- Insulates the coil wires from the steel core in one slot of a servo motor's stator.
- Distances are from the motor axis. The core is 90 mm long.
- Slot: between two 6 mm parallel teeth set 30° apart. Floor at 33.3 mm, measured along the teeth; backs of the tooth tips at 24.4 mm; mouth 2.2 mm wide; corners R0.5 at the floor, R0.3 behind the tips.
- Mouth: closed after winding by a flat strip, 6.2 mm wide and 0.5 mm thick, that lies on this part.
- Core ends: each carries a 2.5 mm plastic plate, with the same slots, whose crowns overhang the slot walls.
- Every path over a surface from wire to core: at least 2.5 mm, for 250 V.
- Must leave as much room for copper as it can.
- 240,000 a year.

The surface path decides this part more than its thickness does. Polyester laminate of 0.25 mm insulates 220 V and takes little copper room. It is blanked flat on a steel-rule die and creased hot to the slot's shape, then slides in from the core's end.

**At the ends** it stands out 2.4 mm, for a total length of 94.8 mm. From wire to core is then 2.4 mm down its back plus 0.25 mm over its edge: 2.65 mm. The cuffs stop 0.1 mm short of the end plates' full thickness, so the overhanging crowns keep the liner from creeping out.

**At the mouth** a liner that stopped at the side walls would leave the tooth tips bare. I turn both edges in behind the tips, right up to the 2.2 mm opening. The closing strip then laps each lip by 2 mm. From wire to core is 0.5 mm down the strip's edge, 2 mm along the lip and 0.25 mm over the lip's edge: 2.75 mm. The opening stays free for winding.

The model, in CadQuery:

```python
"""Slot liner."""

import math
import cadquery as cq

SHEET_T = 0.5
SHEETS = 180
STACK_L = SHEETS * SHEET_T
SLOTS = 12
TOOTH_W = 6
SLOT_FLOOR = 33.3  # along the tooth
TIP_BACK = 24.4  # along the slot
SLOT_MOUTH = 2.2
SLOT_R = 0.5
LINER_T = 0.25
LINER_CUFF = 2.4  # past each end of the stack


def polar(r, angle):
    return r * math.cos(math.radians(angle)), r * math.sin(math.radians(angle))


def turned(point, angle):
    """A point turned about the origin."""
    c, s = polar(1, angle)
    return point[0] * c - point[1] * s, point[0] * s + point[1] * c


def tan(angle):
    return math.tan(math.radians(angle))


HALF_SLOT = 180 / SLOTS
HALF_L = STACK_L / 2 + LINER_CUFF


def liner_side(inset):
    """The space within the liner's outer (0) or inner face, across the slot that lies along x."""
    radius, lip = SLOT_R - inset, TIP_BACK + inset
    wall = lip * tan(HALF_SLOT) - (TOOTH_W / 2 + inset) / math.cos(math.radians(HALF_SLOT))
    half = [(lip, -wall), turned((SLOT_FLOOR - inset, TOOTH_W / 2 + inset), -HALF_SLOT)]
    floor = ((SLOT_FLOOR - inset) / math.cos(math.radians(HALF_SLOT)), 0)
    corners = [*half, floor, *[(x, -y) for x, y in half[::-1]]]
    return cq.Workplane("XY").polyline(corners).close().extrude(HALF_L, both=True).edges("|Z").fillet(radius)


# Its lips cover the backs of the tooth tips up to the mouth.
mouth = cq.Workplane("XY").center(TIP_BACK, 0).rect(4 * LINER_T, SLOT_MOUTH).extrude(HALF_L, both=True)

liner = liner_side(0).cut(liner_side(LINER_T)).cut(mouth)

result = liner
```
